A generator slides into a 19 inch rack behind a front panel. A technician in clean-room gloves pulls it out by two upright handles, one at each side of the panel.

- Yearly need: 40.
- Panel: 3 mm thick, with two 5.5 mm holes per handle, 108 mm apart. M5 screws come through from behind and stand 7 mm out of its face.
- The rack's own screws sit 12.5 mm to the outside of the handle's line, 50.8 mm above and below its middle. Their heads are 9.5 mm across and must be reached from the front with the handle on.
- The closed cabinet door has an opening here. Its inner face lies 54 mm in front of the panel; stay behind it.
- The unit weighs about 12 kg. One handle may have to take all of it, 118 N, pulling straight out from the panel.
- It is wiped with alcohol, and no coating may flake off.

Round rod bent to a bow gives a grip with no edges and no joints. Stainless steel 304 needs no coat, so nothing wears off under gloves and alcohol; it is only polished.

The rod is 10 mm thick. Seen from the front it leaves 12.5 - 5 - 4.75 = 2.75 mm to the heads of the rack's screws, so a key still goes in straight. As a beam on its two legs it sees 118 N x 108 mm / 4 / 98 mm³ = 32 MPa, far below the steel's yield of about 200.

The bow stands 36 mm out, 18 mm short of the door's inner face. That leaves 26 mm behind the grip and 98 mm between the legs for gloved fingers.

Each end is tapped M5, 9 mm deep, for the 7 mm of screw. The core hole ends at 11.4 mm. The bends have a radius of 15 mm on the centre line and begin 16 mm up, so the hole stays in straight rod.

The model, in build123d:

```python
"""Long handle."""

from build123d import *

RIGHT, LEFT, BACK, FRONT, UP, DOWN = (1, 0, 0), (-1, 0, 0), (0, 1, 0), (0, -1, 0), (0, 0, 1), (0, 0, -1)
CUT = Mode.SUBTRACT
PITCH = {3: 0.5, 4: 0.7, 5: 0.8, 6: 1, 8: 1.25, 12: 1.75}


def spot(x, y, z, way=UP, turn=0):
    tilt = {UP: (0, 0, 0), DOWN: (180, 0, 0), RIGHT: (0, 90, 0), LEFT: (0, -90, 0), FRONT: (90, 0, 0), BACK: (-90, 0, 0)}
    return Location((x, y, z), tilt[way]) * Rot(0, 0, turn)


def pair(half, middle=0):
    return (middle - half, middle + half)


def grid(xs, ys, zs, way=UP, turn=0):
    xs, ys, zs = (v if isinstance(v, (tuple, list)) else [v] for v in (xs, ys, zs))
    return [spot(x, y, z, way, turn) for x in xs for y in ys for z in zs]


HANDLE_D = 10
HANDLE_REACH = 31
HANDLE_R = 15
HANDLE_THREAD = 9
LONG_HANDLE = 108
HANGING = (Align.CENTER, Align.CENTER, Align.MAX)


def drill(places, across, depth):
    with Locations(*places):
        Cylinder(across / 2, depth, align=HANGING, mode=CUT)


def tap(places, size, depth):
    """A blind metric thread, with its core hole three pitches deeper."""
    drill(places, size, depth)
    drill(places, size - PITCH[size], depth + 3 * PITCH[size])


span = LONG_HANDLE

with BuildPart() as bow:
    with BuildLine(Plane.YZ):
        FilletPolyline((-span / 2, 0), (-span / 2, HANDLE_REACH), (span / 2, HANDLE_REACH), (span / 2, 0), radius=HANDLE_R)
    with BuildSketch():
        with Locations((0, -span / 2)):
            Circle(HANDLE_D / 2)
    sweep()
    tap(grid(0, pair(span / 2), 0, DOWN), 5, HANDLE_THREAD)

result = bow.part
```
